A circularly polarised 5.8 GHz video antenna on a small quadcopter uses three identical loops round a 3.8 mm coaxial stem, 120 degrees apart, so 750 loops are needed a year. Each loop is one wavelength long and lies in a plane rolled 36 degrees about its own outward axis. In that plane, measured from the stem's axis, its two ends sit 0.7 mm outward and 2.5 mm to either side, where one is soldered to the cable's core and the other to its shield; a drop of resin 8.4 mm across later covers the joints. The loop stands exposed and is knocked in handling.

One wavelength at 5.8 GHz is 300 / 5.8 = 51.7 mm, and that length governs the loop.

Copper wire solders well and bends cold, so I bend 0.8 mm wire flat. Two straight legs of 11.3 mm splay 36 degrees to each side, turn through 62 degrees on 2 mm corners and join in a bow of 10.4 mm radius. The centre line adds up to 22.6 + 4.3 + 23.2 = 50.1 mm. With 1.7 mm more from the upper end to the core the path is 51.8 mm, within 1 % of the wavelength; final tuning is to be tested.

The legs start 5 mm apart. One end lies against the shield, but the other misses the core: with the roll it stands √(0.7² + (2.5 cos 36°)²) = 2.1 mm from the stem's axis, and the core of such a cable is only 0.9 mm across, which leaves 1.7 mm to bridge. I therefore ask the stem's designer for a copper disc 5 mm across and 0.5 mm thick with a 1 mm hole, soldered to the core before the loops go on. Its top lies 1.1 mm above the loops' middle, just under the three upper ends, and the shield is cut back to 1 mm below that middle, which keeps it 1.6 mm clear of the disc. With legs of 12 mm the disc would lengthen each loop's path to 52.5 + 1.7 = 54.2 mm, 5 % over the wavelength, so the legs are 11.3 mm. The tuning test must be done with the disc in place and may call for another length of leg. The outline is symmetrical about its outward axis, so either face of a loop may go up. It can still be tilted the wrong way: all three must roll in the same sense, or the circular polarisation is lost. The model below is one flat loop, and nothing on it sets the roll. A dip of paint protects the copper, and the ends stay bare for soldering.

CAD program (build123d, mm):

```python
"""Antenna lobe."""

from functools import cache
from math import cos, radians, sin
from build123d import *

LOBE_WIRE, LOBE_START, LOBE_GAP = 0.8, 0.7, 5
LOBE_LEG, LOBE_SPLAY, LOBE_CORNER, LOBE_TURN = 11.3, 36, 2, 62  # the disc on the cable's core adds 1.7 to the loop's path


def polar(r, angle):
    return r * cos(radians(angle)), r * sin(radians(angle))


def lobe_bow():
    """Radius and angle of the bow between a lobe's two corners."""
    heading = LOBE_SPLAY - LOBE_TURN
    y = LOBE_GAP / 2 + LOBE_LEG * sin(radians(LOBE_SPLAY)) + LOBE_CORNER * (cos(radians(heading)) - cos(radians(LOBE_SPLAY)))
    return y / cos(radians(heading)), 2 * (90 + heading)


@cache
def make_antenna_lobe():
    radius, bow = lobe_bow()
    with BuildPart() as lobe:
        with BuildLine() as wire:
            run = PolarLine((LOBE_START, -LOBE_GAP / 2), LOBE_LEG, -LOBE_SPLAY)
            for r, angle in ((LOBE_CORNER, LOBE_TURN), (radius, bow), (LOBE_CORNER, LOBE_TURN)):
                run = JernArc(run @ 1, run % 1, r, angle)
            Line(run @ 1, (LOBE_START, LOBE_GAP / 2))
        with BuildSketch(Plane((LOBE_START, -LOBE_GAP / 2, 0), z_dir=(*polar(1, -LOBE_SPLAY), 0))):
            Circle(LOBE_WIRE / 2)
        sweep(path=wire.line)
    return lobe.part


result = make_antenna_lobe()
```
